Carries and drives the single wheel of a robot that rolls under a curtain track. Positions are along the axis from the wheel's middle, front positive.

- Front bush: bore 4 mm, from 11.4 to 14.4.
- Rear bush: bore 6 mm, from -11.4 to -14.4.
- Wheel hub: between the bushes, bore 6.02 mm with a flat 2.33 mm from the axis.
- Output gear: from -14.7 to -18.05, with the same bore and flat.
- A cover stops the axle at -18.2.
- It goes in after the wheel, from the rear, through bush and hub; the gear follows. It must then be held endways without clips.
- Load: 51 N across the wheel's middle and 84 N across the output gear; torque 0.5 N m at peak.
- The wheel's side is open to room dust and damp; 100,000 a year.

Since it enters from the rear, the diameter may only step down toward the front. The body is 5.96 mm and the front journal 3.96 mm, each 0.04 mm under its bush. The shoulder between them, at 11.2, meets the front bush after 0.2 mm; the cover holds the other end.

Two milled flats, 2.3 mm from the axis, drive hub and gear. Between them, from -11.5 to -14.6, the shaft stays round to run in the rear bush.

Bending from wheel and gear together stays under 51 x 25.8 / 4 + 84 x 3.5 = 623 N mm. Even a round bar of 5.28 mm, the height left over the flat, sees only 43 MPa, so strength does not decide. Stainless 303 does: it needs no plating on the journals and turns cleanly. Chamfers of 0.3 mm lead it through the bores.

The part in FreeCAD (millimetres):

```python
"""Axle. z = 0 is the wheel's middle. It is pushed in from the gear room, through the rear bush and the hub, until its shoulder meets the front bush."""

import FreeCAD as App
import Part
from FreeCAD import Vector

FRONT_BUSH = (4, 8)
REAR_BUSH = (6, 9)
BUSH_L = 3
BUSH_Y = 11.4
JOURNAL_PLAY, END_PLAY = 0.04, 0.2
AXLE_D, JOURNAL_D, AXLE_FLAT, AXLE_CHAMFER = REAR_BUSH[0] - JOURNAL_PLAY, FRONT_BUSH[0] - JOURNAL_PLAY, 2.3, 0.3
HUB_END = BUSH_Y - END_PLAY
GEAR_TOP = 18.05
OUTPUT_FACE = 3.35


def flat(z0, z1):
    """The cutter for a flat on the +x side, from z0 up to z1."""
    return Part.makeBox(AXLE_D, 2 * AXLE_D, z1 - z0, Vector(AXLE_FLAT, -AXLE_D, z0))


HUB_FLAT_END, GEAR_FLAT_END = BUSH_Y + 0.1, GEAR_TOP - OUTPUT_FACE - 0.1  # distances from the wheel's middle toward the rear, -z; the rear journal lies between them

axle = Part.makeCylinder(AXLE_D / 2, GEAR_TOP + HUB_END, Vector(0, 0, -GEAR_TOP))
axle = axle.fuse(Part.makeCylinder(JOURNAL_D / 2, HUB_END + BUSH_L)).removeSplitter()
rims = [e for e in axle.Edges if isinstance(e.Curve, Part.Circle)]
axle = axle.makeChamfer(AXLE_CHAMFER, [rim for rim in rims if rim.Curve.Radius > JOURNAL_D / 2 + 0.1 or rim.Curve.Center.z > BUSH_Y])

# flats for the hub and for the output gear
axle = axle.cut(flat(-HUB_FLAT_END, BUSH_Y))
axle = axle.cut(flat(-GEAR_TOP - 1, -GEAR_FLAT_END))

result = axle
Part.show(result)
```
